The swing tower of a backhoe turns on two short upright pins and carries the boom. One piece in it joins the hinge ears to the side plates that hold the boom's foot pin.

Heights are from a level datum, in mm.

- Five ears, 9.53 thick and 99 wide at the root, meet its rear face. The lowest has its underside at 22.5, the highest its top at 352.5. The others start at 84, 168 and 281.5.
- Two side plates, 9.53 thick, meet its front face, 80 apart inside.
- Six 13 mm hoses go through in a block three wide and two high, at 14 pitch, centred at height 225. They shift as the tower swings 85 degrees each way.
- The bearings are at 58 and 317. The arm loads them with up to 37 kN, in opposite directions.
- 400 a year, outdoors.

Ears on one face and sides on the other call for a flat plate. I laser-cut it from 9.53 mm S355, the same thickness as the plates welded to it, so no joint has a thin partner.

Its outline is a plain rectangle, 99 by 330 mm: as wide as the side plates over their outer faces, and as high as the ears from lowest to highest.

The hoses need the only opening. Their block is 41 by 27 mm, and the window is 60 by 70 mm with 15 mm corners, which leaves at least 9 mm all round for them to shift. It lies between the ears at 168 and 281.5, so it cuts no ear's root. Each side keeps 19.5 mm of plate. The side plate covers the outer half. Of the remaining 10 mm, the window's rounded edge takes 2, and the flat 8 mm gives the inner weld its land.

Near full swing the hoses can lean on the window's edges, and they would chafe on the sharp ones that the laser leaves. So the edges are ground to a 2 mm radius on both faces, all round, before the plate is welded in.

The part in CadQuery (millimetres):

```python
"""Tower back, lying on its front face: y is the height above the datum."""

import cadquery as cq

T10 = 9.53
END_PLAY = 0.5
TOWER_GAP = 40
BEARING_L = 51
BEARING_ZS = (58, 317)
TOWER_W = TOWER_GAP + T10
EDGE_R = 2  # ground round the window, where the hoses can lean

EAR_ZS = [z + s * (BEARING_L / 2 + END_PLAY) - (s < 0) * T10 for z in BEARING_ZS for s in (-1, 1)]
t = T10

window = (
    cq.Workplane("XY")
    .center(0, (193 + 263) / 2)
    .rect(60, 263 - 193)
    .extrude(t)
    .edges("|Z")
    .fillet(15)
)

result = (
    cq.Workplane("XY", origin=(0, EAR_ZS[0], 0))
    .box(2 * TOWER_W, EAR_ZS[3] + T10 - EAR_ZS[0], t, centered=(True, False, False))
    .cut(window)
    .faces("|Z")
    .edges(cq.selectors.BoxSelector((-40, 185, -1), (40, 270, t + 1)))  # the window's, on both faces
    .fillet(EDGE_R)
)
```
